Eight coils on a stator must be kept off the iron over the front half of its stack, which is 33 mm long within 0.25 mm either way, at class B heat and a 500 V test, in 20,000 motors a year. The winding slots end outward in an octagon 50 mm across flats and lie between pole necks 5 mm wide that start 19.85 mm from the axis, where the pole shoes' backs slope in to tips 19.2 mm from the axis and 18.7° to either side of the pole's middle; a matching liner comes from the rear to 16.4 mm deep, and each coil's window is 7.15 mm wide, starts 20.4 mm from the axis and stands up to 4.75 mm over the stack. A 1.8 mm winding needle passes every slot mouth, and the end bell leaves an octagon 51.8 mm across and 8.6 mm deep, round a ring that grows from 37 mm across at the stack to 38 mm at the bottom.

One moulding that lines all eight slots replaces loose slot papers and also guides the wire. Glass-filled nylon keeps thin walls stiff while wire is pulled tight over them.

The liners are 0.9 mm thick with 0.05 mm of play at the stack's face, so the 5 mm neck grows to 6.9 mm there and, with the draft, to 7.2 mm at mid-stack, which fills the coil's window. They reach 16.1 mm in. At 16.4 mm, the rear liner's length, the two halves together would be 0.05 mm too long for the shortest stack, 32.75 mm, and one would hold the other off it. The shorter liners leave 0.25 to 0.75 mm between the halves, where the taut wire still stands 1.1 mm off the neck. Half a degree of draft lets them leave the mould and enter the slots.

On the end face, a lip 5.6 mm high at each pole stands above the 4.75 mm winding and keeps it from slipping toward the rotor. An outer rim 3 mm high holds the lower layers on the other side; the top 1.75 mm of the winding stands above it and is kept in place by the taut wire and the liners' outer walls. The mouths are at least 2.4 mm wide for the needle.

CAD program (FreeCAD, mm):

```python
"""Front insulator."""

import FreeCAD as App
import Part
from FreeCAD import Vector
from math import atan2, cos, degrees, hypot, radians, sin, tan

SHEET_T, STATOR_SHEETS = 0.5, 66
STACK_L = STATOR_SHEETS * SHEET_T
POLES, POLE_TEETH, TOOTH_PITCH, BORE_D = 8, 6, 6.9, 35
TOOTH_W = 0.9
NECK_W, NECK_START, SHOE_R, YOKE, SLOT_R = 5, 19.85, 19.2, 50, 1
POLE_ANGLE = 360 / POLES
SHOE_ANGLE = (POLE_TEETH - 1) * TOOTH_PITCH / 2 + degrees(TOOTH_W / BORE_D)
LINER_T, LINER_PLAY, LINER_DRAFT, LINER_L = 0.9, 0.05, 0.5, STACK_L / 2 - 0.4  # stays 0.25 clear of the rear liner in the shortest stack
INSULATOR_RIM, RIM_H, POLE_LIP_T, POLE_LIP_H, MOUTH_W = 50.3, 3, 0.95, 5.6, 2.4
COIL_START = 20.4
TERMINAL_H = 7.5  # top of the cutter that opens the slots for the wire, above the pole lips


def polar(radius, angle):
    return radius * cos(radians(angle)), radius * sin(radians(angle))


def turned(point, angle):
    return polar(hypot(*point), degrees(atan2(point[1], point[0])) + angle)


def lean(height, angle):
    return height * tan(radians(angle))


def rounded_outline(corners, z=0):
    """A closed wire at height z through corners (x, y, radius)."""
    points = [Vector(x, y, z) for x, y, _ in corners]
    spans = []
    for i, (_, _, radius) in enumerate(corners):
        corner = points[i]
        if radius == 0:
            spans.append((corner, None, corner))
            continue
        back = (points[i - 1] - corner).normalize()
        ahead = (points[(i + 1) % len(points)] - corner).normalize()
        half = back.getAngle(ahead) / 2
        middle = (back + ahead).normalize()
        reach = radius / tan(half)
        spans.append((corner + back * reach, corner + middle * (radius / sin(half) - radius), corner + ahead * reach))
    edges = []
    for i, (start, middle, end) in enumerate(spans):
        if middle is not None:
            edges.append(Part.Arc(start, middle, end).toShape())
        edges.append(Part.LineSegment(end, spans[(i + 1) % len(spans)][0]).toShape())
    return Part.Wire(edges)


def drafted(low, low_z, high, high_z):
    """A solid with straight walls between two outlines."""
    return Part.makeLoft([rounded_outline(low, low_z), rounded_outline(high, high_z)], True, True)


def around(shape):
    """One copy of the shape for each pole."""
    return [shape.rotated(Vector(0, 0, 0), Vector(0, 0, 1), k * POLE_ANGLE) for k in range(POLES)]


def octagon_corners(across, radius):
    return [(*polar(across / 2 / cos(radians(POLE_ANGLE / 2)), POLE_ANGLE * (k + 0.5)), radius) for k in range(POLES)]


SHOE_TIP = polar(SHOE_R, SHOE_ANGLE)
SHOE_SLOPE = (NECK_START - SHOE_TIP[0]) / (SHOE_TIP[1] - NECK_W / 2)


def shoe_back(across, inset):
    """The point on the back of the +x pole's shoe that lies so far across, on a line inset into the slot."""
    return NECK_START - (across - NECK_W / 2) * SHOE_SLOPE + inset * hypot(1, SHOE_SLOPE), across


def slot_corners(inset=0):
    """The winding slot that follows the pole on +x, drawn inset from the iron."""
    half, neck, yoke = tan(radians(POLE_ANGLE / 2)), NECK_W / 2 + inset, YOKE / 2 - inset
    radius = max(SLOT_R - inset, 0.2)
    middle = shoe_back(0, inset)[0] / (1 + SHOE_SLOPE * half)
    side = [(*shoe_back(neck, inset), radius), (yoke, neck, radius)]
    other = [(*turned((x, -y), POLE_ANGLE), r) for x, y, r in side[::-1]]
    return [(middle, middle * half, 0), *side, (yoke, yoke * half, radius), *other]


def mouth_corners(length, width):
    """The slot's mouth, drawn on +x."""
    x = SHOE_R + 0.2
    return [
        (x - length / 2, -width / 2, 0),
        (x + length / 2, -width / 2, 0),
        (x + length / 2, width / 2, 0),
        (x - length / 2, width / 2, 0),
    ]


def lip_corners(inset=0):
    """The lip of the pole on +x, drawn inset from its foot."""
    tip, inner = SHOE_TIP[1] + 0.5 - inset, COIL_START - POLE_LIP_T + inset
    back = inset - 0.1
    half = [(COIL_START - inset, tip), shoe_back(tip, back), (inner, (shoe_back(0, back)[0] - inner) / SHOE_SLOPE)]
    return [(x, y, 0) for x, y in half] + [(x, -y, 0) for x, y in half[::-1]]


def insulator_window():
    """The room for wire in one slot, with its mouth, over the insulator's whole height."""
    inset, top = LINER_PLAY + LINER_T, TERMINAL_H
    window = drafted(
        slot_corners(inset - lean(-LINER_L, LINER_DRAFT)), -LINER_L,
        slot_corners(inset - lean(top, LINER_DRAFT)), top,
    )
    draft = lean(top + LINER_L, LINER_DRAFT)
    mouth = drafted(mouth_corners(3 - 2 * draft, MOUTH_W), -LINER_L, mouth_corners(3, MOUTH_W + 2 * draft), top)
    mouth = mouth.rotated(Vector(0, 0, 0), Vector(0, 0, 1), POLE_ANGLE / 2)
    return window.fuse(mouth).removeSplitter()


def insulator_liner():
    """The outside of one slot's liner."""
    return drafted(
        slot_corners(LINER_PLAY - lean(-LINER_L, LINER_DRAFT)), -LINER_L,
        slot_corners(LINER_PLAY), 0,
    )


def insulator_shell():
    """Lines half the length of all eight slots."""
    lip = drafted(lip_corners(), 0, lip_corners(lean(POLE_LIP_H, LINER_DRAFT)), POLE_LIP_H)

    # End plate with its rim
    draft = lean(RIM_H, LINER_DRAFT)
    shell = drafted(
        octagon_corners(INSULATOR_RIM, SLOT_R), 0,
        octagon_corners(INSULATOR_RIM - 2 * draft, SLOT_R - draft), RIM_H,
    )
    across = YOKE - 2 * LINER_T - 0.2
    shell = shell.cut(drafted(
        octagon_corners(across, 0.2), LINER_T,
        octagon_corners(across + 2 * draft, 0.2 + draft), LINER_T + RIM_H,
    ))
    shell = shell.cut(Part.makeCylinder(COIL_START - 0.1, RIM_H))

    # Slot liners and pole lips, opened for the wire
    shell = shell.multiFuse(around(insulator_liner()) + around(lip)).removeSplitter()
    return shell.cut(around(insulator_window()))


result = insulator_shell()
Part.show(result)
```
